A test rover drives on loose, abrasive regolith simulant and over 140 mm rocks. This is its wheel; eight are needed a year.

Datum: the hub's seat on the drive flange, z outward.
- The axle runs 225 mm above firm ground.
- Drive flange 114 mm across, ending at z = 0, inside a 122 mm dust cone that ends at z = -1; spigot 59.95 mm; four M8 threads on a 96 mm circle; two 8 mm dowels on the same circle at 45 degrees to them, standing out 8 mm.
- A clamping disc, 132 mm across, presses on the hub from outside. The screw stack allows 10 mm of hub.
- Load 243 N at rest; drive torque 80 N m at peak.
- The body comes to z = -78; the door allows z = +130.
- Grip in sand matters, and so does a wide track.
- Under 6 kg, and no hollow may collect sand.

The axle height makes the wheel 450 mm across. A plain rim wide enough for loose sand would be heavy, so I bend a narrow one into a saddle: the tread is 61 to 67 mm wide but weaves between z = -54 and +73, inside both limits. Slots 7 mm wide and 18 deep, 21 of them, cross the whole tread and give it biting edges.

With eight a year I mill it from thick 6061 plate, from both sides, and need no pattern. Pockets between the slots and in the eight spokes bring it to about 5.4 kg by estimate. They leave 6 mm of tread, 3 mm side walls and at least 2.5 mm of floor. All open outward, and a 1.31 mm deep rebate inside a 2.5 mm lip takes a bonded sheet that shuts out sand.

The hub is 10 mm thick, recessed to 126 mm inside and 134 mm outside to clear cone and disc. A 60 mm bore centres it, and the dowels could take the torque alone: 80 N m at 48 mm radius is 0.83 kN each.

CAD program (CadQuery, mm):

```python
"""Wheel."""

import math
import cadquery as cq

WHEEL_R = 225
CLEAR = {3: 3.4, 4: 4.5, 5: 5.5, 6: 6.6, 8: 9}
DOWEL_PLAY = 0.1
LEAD = 0.5  # lead-in chamfer


def ring_of(diameter, count, first=0.0, step=None):
    """Points on a bolt circle."""
    turns = [math.radians(first + k * (step or 360 / count)) for k in range(count)]
    return [(diameter / 2 * math.cos(t), diameter / 2 * math.sin(t)) for t in turns]


HUB_T = 10
FACE_R, FACE_Z = 450, 11  # the outer face is hollow along x, and straight along y
BACK_RX, BACK_RY, BACK_Z = 1800, 510, -2  # the inner face is a saddle
WHEEL_SKIN, BOND = 1.21, 0.1  # a bonded skin closes the pockets
LIP_R = WHEEL_R - 2.5
LIP_H = WHEEL_SKIN + BOND
WINDOW_IN, WINDOW_OUT, WINDOW_CORNER = 96, 185, 7
WIDE_SPOKE, NARROW_SPOKE_IN, NARROW_SPOKE_OUT = 46, 16, 32
SLOTS, SLOT_W, SLOT_DEPTH, SLOT_FIRST = 21, 7, 18, 12
TREAD_WALL, POCKET_WALL, POCKET_FLOOR, WIDE_POCKET_IN, NARROW_POCKET_IN = 6, 3, 2.5, 82, 114
SPIGOT_D, OUTER_SEAT_D, INNER_SEAT_D = 60, 134, 126
WHEEL_BOLTS, WHEEL_DOWELS, DOWEL_D = ring_of(96, 4), ring_of(96, 2, 45), 8


def face_z(x):
    return FACE_Z + FACE_R - math.sqrt(FACE_R**2 - x**2)


def back_z(x, y):
    return BACK_Z + BACK_RX - math.sqrt((BACK_RX + BACK_RY - math.sqrt(BACK_RY**2 - y**2)) ** 2 - x**2)


def face_barrel(radius):
    """What lies within that radius of the outer face's axis."""
    plane = cq.Plane((0, -2 * WHEEL_R, FACE_Z + FACE_R), (0, 0, 1), (0, 1, 0))
    return cq.Workplane(plane).circle(radius).extrude(4 * WHEEL_R)


def disc(radius, bottom, height):
    """A disc about the wheel's axis, with its seam in the first slot."""
    return (
        cq.Workplane("XY", origin=(0, 0, bottom))
        .circle(radius)
        .extrude(height)
        .rotate((0, 0, 0), (0, 0, 1), SLOT_FIRST)
    )


def narrow_half(r):
    """Half the width of a narrow spoke at that radius."""
    return (NARROW_SPOKE_IN + (NARROW_SPOKE_OUT - NARROW_SPOKE_IN) * (r - WINDOW_IN) / (WINDOW_OUT - WINDOW_IN)) / 2


def wheel_window():
    """The window between the wide spoke along x and the narrow spoke at 45 degrees."""
    narrow = [(r, -narrow_half(r)) for r in (WHEEL_R, WINDOW_IN / 2)]
    turned = [((r - t) / math.sqrt(2), (r + t) / math.sqrt(2)) for r, t in narrow]
    between = (
        cq.Workplane("XY", origin=(0, 0, -100))
        .polyline([(WINDOW_IN / 2, WIDE_SPOKE / 2), (WHEEL_R, WIDE_SPOKE / 2), *turned])
        .close()
        .extrude(200)
    )
    return (
        cq.Workplane("XY", origin=(0, 0, -100))
        .circle(WINDOW_OUT)
        .circle(WINDOW_IN)
        .extrude(200)
        .intersect(between)
        .edges("|Z")
        .fillet(WINDOW_CORNER)
    )


def wheel_plan():
    window = wheel_window()
    windows = window.union(window.mirror("XZ"))
    slots = (
        cq.Workplane("XY", origin=(0, 0, -100))
        .polarArray(WHEEL_R, SLOT_FIRST, 360, SLOTS)
        .slot2D(2 * SLOT_DEPTH, SLOT_W)
        .extrude(200)
    )
    plan = disc(WHEEL_R, -100, 200).cut(slots)
    for k in range(4):
        plan = plan.cut(windows.rotate((0, 0, 0), (0, 0, 1), 90 * k))
    return plan


def pocket(shape, angle):
    """The pocket turned about the wheel's axis and raised to its floor height."""
    turned = shape.rotate((0, 0, 0), (0, 0, 1), angle)
    points = [e.positionAt(t) for e in turned.faces("<Z").edges().vals() for t in (0, 0.5, 1)]
    floor = math.ceil(2 * (max(back_z(p.x, p.y) for p in points) + POCKET_FLOOR)) / 2
    return turned.translate((0, 0, floor))


def wheel_pockets():
    """The pockets: one between two slots, one in each spoke."""
    half, end, side = 180 / SLOTS, WINDOW_OUT - POCKET_WALL, WIDE_SPOKE / 2 - POCKET_WALL

    def corner(r, s):
        turn = s * (math.radians(half) - math.asin((SLOT_W / 2 + POCKET_WALL) / r))
        return (r * math.cos(turn), r * math.sin(turn))

    rim_in, rim_out = WINDOW_OUT + POCKET_WALL, WHEEL_R - TREAD_WALL
    rim = (
        cq.Workplane("XY")
        .moveTo(*corner(rim_in, 1))
        .threePointArc((rim_in, 0), corner(rim_in, -1))
        .lineTo(*corner(rim_out, -1))
        .threePointArc((rim_out, 0), corner(rim_out, 1))
        .close()
        .extrude(150)
        .edges("|Z")
        .fillet(WINDOW_CORNER)
    )
    length = (end - WIDE_POCKET_IN) / 2 + WINDOW_CORNER  # of each of a wide spoke's two steps
    inner, outer = (
        cq.Workplane("XY").center(r, 0).rect(length, 2 * side).extrude(150).edges("|Z").fillet(WINDOW_CORNER)
        for r in (WIDE_POCKET_IN + length / 2, end - length / 2)
    )
    narrow = (
        cq.Workplane("XY")
        .polyline([(r, s * (narrow_half(r) - POCKET_WALL)) for r, s in ((NARROW_POCKET_IN, -1), (end, -1), (end, 1), (NARROW_POCKET_IN, 1))])
        .close()
        .extrude(150)
        .edges("|Z")
        .fillet(6.5)
    )
    pockets = [pocket(rim, SLOT_FIRST + (2 * k + 1) * half) for k in range(SLOTS)]
    pockets += [pocket(inner, 90 * k).union(pocket(outer, 90 * k)) for k in range(4)]
    pockets += [pocket(narrow, 45 + 90 * k) for k in range(4)]
    return cq.Workplane("XY").newObject([p.val() for p in pockets])


reach = WHEEL_R + 5
swing = BACK_Z + BACK_RX  # height of the axis that the back is swung about
rebate = disc(LIP_R, 0, 100).intersect(face_barrel(FACE_R), clean=False)

# both hub seats, and the spigot bore with its lead-in
hub = (
    cq.Workplane("XZ")
    .polyline(
        [
            (0, -2 * HUB_T),
            (INNER_SEAT_D / 2, -2 * HUB_T),
            (INNER_SEAT_D / 2, 0),
            (SPIGOT_D / 2 + LEAD, 0),
            (SPIGOT_D / 2, LEAD),
            (SPIGOT_D / 2, HUB_T),
            (OUTER_SEAT_D / 2, HUB_T),
            (OUTER_SEAT_D / 2, 3 * HUB_T),
            (0, 3 * HUB_T),
        ]
    )
    .close()
    .revolve(360, (0, 0, 0), (0, 1, 0))
)
bolts = cq.Workplane("XY").pushPoints(WHEEL_BOLTS).circle(CLEAR[8] / 2).extrude(HUB_T)
dowels = cq.Workplane("XY").pushPoints(WHEEL_DOWELS).circle((DOWEL_D + DOWEL_PLAY) / 2).extrude(HUB_T)

wheel = (
    cq.Workplane("YZ")
    .moveTo(-reach, back_z(0, -reach))
    .threePointArc((0, back_z(0, 0)), (reach, back_z(0, reach)))
    .lineTo(reach, 2 * face_z(reach))
    .lineTo(-reach, 2 * face_z(reach))
    .close()
    .revolve(20, (0, swing, 0), (1, swing, 0))
    .rotate((0, 0, swing), (0, 1, swing), -10)
    .intersect(wheel_plan(), clean=False)
    .cut(face_barrel(FACE_R - LIP_H), clean=False)
    .cut(rebate, clean=False)
    .cut(wheel_pockets(), clean=False)
    .cut(hub, clean=False)
    .cut(bolts, clean=False)
    .cut(dowels, clean=False)
)

result = wheel
```
